This is the fixed outermost tube of a telescopic rod inside a camera grip; it must keep the sliding tubes from turning. Measured from its foot, a hollow base plug of 11.0 x 12.5 mm, open at the front for the cable, enters for 8.3 mm, and a guide bush of the same section, 32 mm long, sits flush with the mouth at 116 mm and must stay there. Each of the bush's two sides that face across the 12.5 mm has two 2 mm holes, 3 and 8 mm below the mouth. Outside, a tripod hub slides along it with an opening of 11.8 x 13.3 mm, which draft narrows to 11.66 x 13.16 mm inside, and its rubber pads rub on the two sides that face across the 13.3 mm. A flat cable enters through a 3 mm grommet in the front, 3.5 mm above the foot. With the rod fully out and level, the head and a 10 N push on it bend the tube by 5.3 N m at the bush. Yearly need: 500,000.

Between the bush inside and the hub outside there is only 0.33 mm a side at the narrowest, clearances included, so the wall can be 0.2 mm and the material has to be strong. The section is 11.5 x 13 mm with 4.5 mm corners: it can't turn, and it keeps a 4 mm flat for the grommet's hole and 2.5 mm flats for the pads.

Its section modulus is about 26 mm³, so 5.3 N m gives 5,300 / 26 = 200 MPa. Annealed stainless yields at about that. I take 301 drawn quarter-hard, which yields above 500 MPa. Full-hard would crack where the bush is fastened.

Drawn profile tube is sawn to 116 mm and drilled once for the cable. After the bush is in, four dimples are pressed into the tube, two on each side, 3 and 8 mm below the mouth. They reach 0.3 mm inward, into the bush's holes, and lock the bush without screws or heat.

The part in FreeCAD (millimetres):

```python
"""Outer tube."""

import math
import FreeCAD as App
import Part
from FreeCAD import Vector

ROD_TOP = 139
TUBE_SIZE = (11.5, 13, 4.5)
TUBE_WALL = 0.2
DIMPLE_SLOPE, BUSH_HOLE, BUSH_DIMPLE, BUSH_DIMPLES = 45, 2, 0.3, (3, 8)
BASE_Z = (21.6, 23)


def taper(height, angle):
    return abs(height) * math.tan(math.radians(angle))


def tube_section(inset=0):
    w, h, r = TUBE_SIZE
    return w - 2 * inset, h - 2 * inset, r - inset


CORD_HOLE = (3, 26.5)


def rounded_bar(inset, length):
    w, h, r = tube_section(inset)
    bar = Part.makeBox(w, h, length, Vector(-w / 2, -h / 2, 0))
    return bar.makeFillet(r, [e for e in bar.Edges if e.BoundBox.ZLength > length / 2])


def hollow(inset, wall, length):
    return rounded_bar(inset, length).cut(rounded_bar(inset + wall, length))


def on_flanks(inset, z):
    """Places on both flat sides of a tube; local z points inward."""
    return [(Vector(0, k * tube_section(inset)[1] / 2, z), Vector(0, -k, 0)) for k in (-1, 1)]


def dimple(d, depth, place):
    point, inward = place
    return Part.makeCone(d / 2, d / 2 - taper(depth, DIMPLE_SLOPE), depth, point, inward)


def plain_tube(length):
    blank = hollow(0, TUBE_WALL, length)
    cord_hole = Part.makeCylinder(CORD_HOLE[0] / 2, 8, Vector(0, 0, CORD_HOLE[1] - BASE_Z[1]), Vector(-1, 0, 0))
    return blank.cut(cord_hole)


top = ROD_TOP - BASE_Z[1]
formed = plain_tube(top)
for z in BUSH_DIMPLES:
    formed = formed.fuse([dimple(BUSH_HOLE, BUSH_DIMPLE, place) for place in on_flanks(TUBE_WALL, top - z)]).removeSplitter()
    formed = formed.cut([dimple(BUSH_HOLE - TUBE_WALL, BUSH_DIMPLE, place) for place in on_flanks(0, top - z)])

result = formed.removeSplitter()
Part.show(result)
```
